At the top of each leg of a hexapod, a 20 mm cylinder rod has to carry a ball joint in line with it. Measure from the centre of the rod's 6.4 mm cross hole, which lies 10 mm from the rod's tip.

The ball centre is 56 mm away along the axis. Its M6 stud reaches back to 20 mm from the hole, and the face of its lock nut lies at 34 mm. Toward the cylinder, the housing comes within 15.7 mm of the hole when the rod is drawn in.

One M6 bolt passes through two eccentric bushes with 9.4 mm shanks, 3.5 mm long, that land on the rod. Their bores are 0.8 mm off centre, and turning them pulls your part against the rod.

Push and pull are 260 N. If the part can swing about the bolt, the leg folds. Up to 45 °C, 120 a year.

Swinging about the bolt is the danger, so the fork needs a second place to bear. A tongue between the ears stands on the rod's flat end. It is 6.5 mm thick and runs across the fork's 19 mm width, square to the bolt, so it stops the swing both ways once the bushes have drawn it tight.

The ears are bored 20.2 mm to wrap the rod. They measure 27 mm over their outer faces, which leaves 3.4 mm of plastic at the thinnest place. Beside the 9.5 mm bush holes, 260 N gives about 3 MPa on average. The ears end 9 mm past the hole, clear of the housing.

It is printed in PETG, which stands 45 °C, lying on its side so that the pull runs along the layers. The bush holes are drilled afterwards in a jig that locates on the tongue. The stud goes into a brass heat-set insert in the 16 mm neck.

The part in FreeCAD (millimetres):

```python
"""Upper fork. The origin is the middle of the neck's end, on the lock nut's face; z runs toward the cylinder, and the centre of the rod's cross hole is at z = 34."""

import FreeCAD as App
import Part
from FreeCAD import Vector

M6 = 6
M6_CLEAR = 6.6
INSERT_HOLE = 8
INSERT_DEPTH = 13.8
NECK_D = 16
NECK_L = 13
NECK_ROOT_R = 0.8
NECK_HOLE = 16
FORK_EAR, FORK_EDGE, LEAD_IN = 3.5, 0.6, 0.4  # from the rod to the ear's outer face, the broken outer edges, and the chamfer at each mouth
HIGH_W, HIGH_GAP, HIGH_BORE, HIGH_FLOOR, HIGH_PIN, HIGH_PAST, HIGH_R = 19, 17, 20.2, 5, 34, 9, 6
TONGUE_W, NOTCH_SLOPE = 6.5, 3.5
PIN_HOLE, PIN_EDGE = 6.4, 10
ROD_D = 20
BUSH_HOLE = 9.5
BUSH_D = 9.4
BUSH_BORE = 6.1
BUSH_THROW = 0.8
PIN_PLAY = (PIN_HOLE - M6) / 2
BUSH_BACK = PIN_PLAY + (BUSH_BORE - M6) / 2
SET_BACK = BUSH_BACK + (BUSH_HOLE - BUSH_D) / 2
HIGH_ACROSS = ROD_D + 2 * FORK_EAR


def fork_neck():
    neck = Part.makeCylinder(NECK_D / 2, NECK_L)
    return neck.makeChamfer(0.5, [e for e in neck.Edges if abs(e.CenterOfMass.z) < 1e-3])


def stud_hole():
    r = INSERT_HOLE / 2
    mouth = Part.makeCone(r + LEAD_IN, r, LEAD_IN)
    wide = Part.makeCylinder(r, INSERT_DEPTH - LEAD_IN, Vector(0, 0, LEAD_IN))
    narrow = Part.makeCylinder(M6_CLEAR / 2, NECK_HOLE - INSERT_DEPTH, Vector(0, 0, INSERT_DEPTH))
    return mouth.multiFuse([wide, narrow])


HIGH_HOLE = Vector(BUSH_THROW, 0, HIGH_PIN - SET_BACK)

floor, seat, far, bore = NECK_L + HIGH_FLOOR, HIGH_PIN - PIN_EDGE, HIGH_PIN + HIGH_PAST, HIGH_BORE / 2

fork = Part.makeBox(HIGH_W, HIGH_ACROSS, far - NECK_L, Vector(-HIGH_W / 2, -HIGH_ACROSS / 2, NECK_L))
top_corners = [e for e in fork.Edges if abs(e.CenterOfMass.z - far) < 1e-3 and abs(e.CenterOfMass.y) < 1e-3]
fork = fork.makeFillet(HIGH_R, top_corners)
outlines = [e for e in fork.Edges if abs(abs(e.CenterOfMass.y) - HIGH_ACROSS / 2) < 1e-3]
fork = fork.makeChamfer(FORK_EDGE, outlines)

fork = fork.fuse(fork_neck()).removeSplitter()
neck_root = [e for e in fork.Edges if isinstance(e.Curve, Part.Circle) and abs(e.CenterOfMass.z - NECK_L) < 1e-3]
fork = fork.makeFillet(NECK_ROOT_R, neck_root)

# the tongue bears on the rod's end, so that the fork stays in line
half = [(TONGUE_W / 2, seat), (TONGUE_W / 2, floor), (TONGUE_W / 2 + 1.5, floor), (HIGH_GAP / 2, floor + NOTCH_SLOPE), (HIGH_GAP / 2, far)]
points = [Vector(-HIGH_W, y, z) for y, z in half + [(-y, z) for y, z in half[::-1]]]
gap = Part.Face(Part.makePolygon(points + points[:1])).extrude(Vector(2 * HIGH_W, 0, 0))
fork = fork.cut(gap)

fork = fork.cut(Part.makeCylinder(bore, far - seat, Vector(0, 0, seat)))
fork = fork.cut(Part.makeCone(bore, bore + LEAD_IN, LEAD_IN, Vector(0, 0, far - LEAD_IN)))
fork = fork.cut(Part.makeCylinder(BUSH_HOLE / 2, 2 * HIGH_ACROSS, HIGH_HOLE - Vector(0, HIGH_ACROSS, 0), Vector(0, 1, 0)))
fork = fork.cut(stud_hole())

result = fork.removeSplitter()
Part.show(result)
```
